A toy hops because an off-centre weight whirls on a shaft at its front. The weight is a stack of four equal plates, and this is the plate. With 50,000 toys a year we need 200,000.

From the shaft's axis as datum: a knurled brass hub, 2.6 mm across, passes through the stack on the axis and must grip every plate. A 1.5 mm rivet passes through at 5.5 mm, on the heavy side, and keeps the plates from turning on one another. The hub clamps a stack of 6.4 mm.

Each plate should contribute at least 8 g mm of unbalance and weigh no more than 2.5 g. The nearest leg leaves a swing radius of 14.5 mm. At 3,000 rpm the plates mustn't work loose, and edges must be safe to touch. It is in plain sight, and should be cheap.

Unbalance per gram is what counts, so the metal goes to one side. The outline is a broad curved lobe, 8 mm wide, that reaches 11 mm from the axis, joined to a small round eye of 3.8 mm radius. The plate weighs about 2 g with its centre 4.6 mm off the axis, which gives 9 g mm.

Mild steel is dense and cheap. A quarter of the 6.4 mm stack makes the sheet 1.6 mm thick, and the 1.6 mm rivet hole is then no narrower than the sheet, so it can be pierced in the same die that blanks the outline.

The hub's hole is 2.55 mm, 0.05 mm under the knurl, so the plate grips it. The eye leaves 2.5 mm of metal round that hole. Where eye and lobe meet, the hollows are rounded with a 1.5 mm radius.

Tumbling takes off the burrs, and barrel nickel plating covers the visible faces.

The part in CadQuery (millimetres):

```python
"""Weight plate."""

from math import acos, cos, radians, sin

import cadquery as cq

PRESS = 0.05  # a knurled seat is this much larger than its hole
PLAY = 0.1  # on the diameter of running and riveted holes
PLATE_T = 1.6
EYE_R, LOBE_R, LOBE_AT, LOBE_ANGLE, WAIST_R = 3.8, 4, 7, 37, 1.5
WEIGHT_HUB_D = 2.6
RIVET_AT = 5.5
RIVET_D = 1.5

# The waist arc touches the eye and the end of the lobe from outside
lobe_angle = radians(LOBE_ANGLE)
eye_reach, lobe_reach = EYE_R + WAIST_R, LOBE_R + WAIST_R
waist_angle = lobe_angle + acos(
    (LOBE_AT**2 + eye_reach**2 - lobe_reach**2) / (2 * LOBE_AT * eye_reach)
)
lobe_x, lobe_y = LOBE_AT * cos(lobe_angle), LOBE_AT * sin(lobe_angle)
waist_x, waist_y = eye_reach * cos(waist_angle), eye_reach * sin(waist_angle)

# Tangent points of the upper half
eye_end_x, eye_end_y = EYE_R * cos(waist_angle), EYE_R * sin(waist_angle)
cap_x = waist_x + (lobe_x - waist_x) * WAIST_R / lobe_reach
cap_y = waist_y + (lobe_y - waist_y) * WAIST_R / lobe_reach
rim_r = LOBE_AT + LOBE_R
rim_x, rim_y = rim_r * cos(lobe_angle), rim_r * sin(lobe_angle)

plate = (
    cq.Workplane("XY")
    .moveTo(eye_end_x, eye_end_y)
    .threePointArc((-EYE_R, 0), (eye_end_x, -eye_end_y))
    .tangentArcPoint((cap_x, -cap_y), relative=False)
    .tangentArcPoint((rim_x, -rim_y), relative=False)
    .threePointArc((rim_r, 0), (rim_x, rim_y))
    .tangentArcPoint((cap_x, cap_y), relative=False)
    .tangentArcPoint((eye_end_x, eye_end_y), relative=False)
    .close()
    .moveTo(0, 0)
    .circle((WEIGHT_HUB_D - PRESS) / 2)
    .moveTo(RIVET_AT, 0)
    .circle((RIVET_D + PLAY) / 2)
    .extrude(PLATE_T)
)

result = plate
```
